- Closes the top of a valve's presetting insert above the return spring, and seals the stem a second time. Heights are from the insert's upper face.
- Insert: 14.6 mm seal bore to 2 mm deep, M14 x 1 thread to 7, bottom at 8.5. O-ring 12 x 1.5.
- Stem: 3.95 mm, sliding 4 mm, already guided by a 4 mm bore in the insert. Its top is at 11 open and 7 shut, where an actuator pushes it.
- Stem O-ring 3.7 x 1.5, with a retainer of 8.04 x 1.6 mm under it.
- A 9 mm washer and a 7 mm clip ride on the stem, between -2.8 and -1.4 when open.
- A 17 mm spanner must pass over the gland to the insert's hexagon.
- If the lower stem seal leaks, 25 bar arrives from below; proof 37.5 bar.
- Water, glycol, -20 to 120 °C. It must unscrew for service.
- Quantity: 50,000 a year.

The presetting spanner decides the head. It is a 15 mm hexagon with its corners turned to 16.8 mm, so a 17 mm spanner drops over it at any angle. At 5.5 mm high it stays 1.5 mm below the shut stem's top, clear of the actuator.

C360 hexagon bar brings the flats with it, and the rest is turned.

The M14 x 1 plug is 6.5 mm long. The relief behind its thread is also the O-ring groove. A 9.4 mm bore from below gives the 9 mm washer room to move and leaves 1.4 mm of wall at that groove. If the lower seal fails, the thread holds 3.75 x 167 mm² = 630 N at proof pressure.

The stem's O-ring goes into an open 6.5 mm seat from below, with an 8 mm seat for its retainer. Pressure then pushes the ring up against solid metal. The stem hole is 4.1 mm, wider than the insert's 4 mm, so the two don't fight over guiding the stem.

The part in CadQuery (millimetres):

```python
"""Gland. Its hole is wider than the insert's, which alone guides the stem."""

import math

import cadquery as cq

GLAND_M = (14, 1)
LEAD_IN = 0.7
SEAL_W = 2
SEAL_DEPTH = 1.2
SEAL_STEP = 0.6
PLAY = 0.1
STEM_D = 4
STEM_SEAL_D, SEAL_RETAINER_D, SEAL_RETAINER_H = 6.5, 8, 1.6
GLAND_AF, GLAND_D, GLAND_H, GLAND_L, GLAND_BORE, GLAND_ROOF = 15, 16.8, 5.5, 6.5, 9.4, -1  # the presetting spanner passes over it


def section(outline):
    """The half section of a turned shape, in the XZ plane."""
    return cq.Workplane("XZ").polyline([(d / 2, z) for d, z in outline]).close()


def turn(outline):
    """A solid of revolution about Z; its ends are flat."""
    ends = [(0, outline[-1][1]), (0, outline[0][1])]
    return section(outline + ends).revolve(360, (0, 0, 0), (0, 1, 0))


def groove(mouth, root, z, width):
    outline = [(mouth, z), (root, z), (root, z + width), (mouth, z + width)]
    return section(outline).revolve(360, (0, 0, 0), (0, 1, 0))


def flats(across, z, height):
    """Six spanner flats, one of them facing -Y."""
    return (
        cq.Workplane("XY", origin=(0, 0, z))
        .circle(across)
        .polygon(6, across / math.cos(math.radians(30)))
        .extrude(height)
    )


def tip(thread, z, way):
    """The chamfered start of an outside thread; way leads along it."""
    return [(thread[0] - 2 * LEAD_IN, z), (thread[0], z + way * LEAD_IN)]


def seal_bore(thread):
    return thread[0] + SEAL_STEP


def seal_groove(thread, z):
    """The relief behind a plug's thread, which also carries its O-ring."""
    return thread[0], seal_bore(thread) - 2 * SEAL_DEPTH, z, SEAL_W


def stem_seal(z):
    """Open seats for a retainer at z and the stem's O-ring over it, which the pressure pushes against solid metal."""
    step = z + SEAL_RETAINER_H
    return [(SEAL_RETAINER_D, step), (STEM_SEAL_D + 0.4, step), (STEM_SEAL_D, step + 0.3), (STEM_SEAL_D, step + SEAL_W)]


GLAND_PLUG = [*tip(GLAND_M, -GLAND_L, 1), (GLAND_M[0], 0), (GLAND_D, 0)]
GLAND_CROWN = [(GLAND_AF - 1, GLAND_H), (GLAND_D, GLAND_H - 1)]
GLAND_HOLE = [(GLAND_BORE, -GLAND_L), (GLAND_BORE, GLAND_ROOF), (SEAL_RETAINER_D, GLAND_ROOF), *stem_seal(GLAND_ROOF)]

result = (
    turn(GLAND_PLUG + GLAND_CROWN[::-1])
    .cut(flats(GLAND_AF, 0, GLAND_H))
    .cut(groove(*seal_groove(GLAND_M, -SEAL_W)))
    .cut(turn(GLAND_HOLE))
    .faces(">Z")
    .workplane(origin=(0, 0, 0))
    .hole(STEM_D + PLAY)
)
```
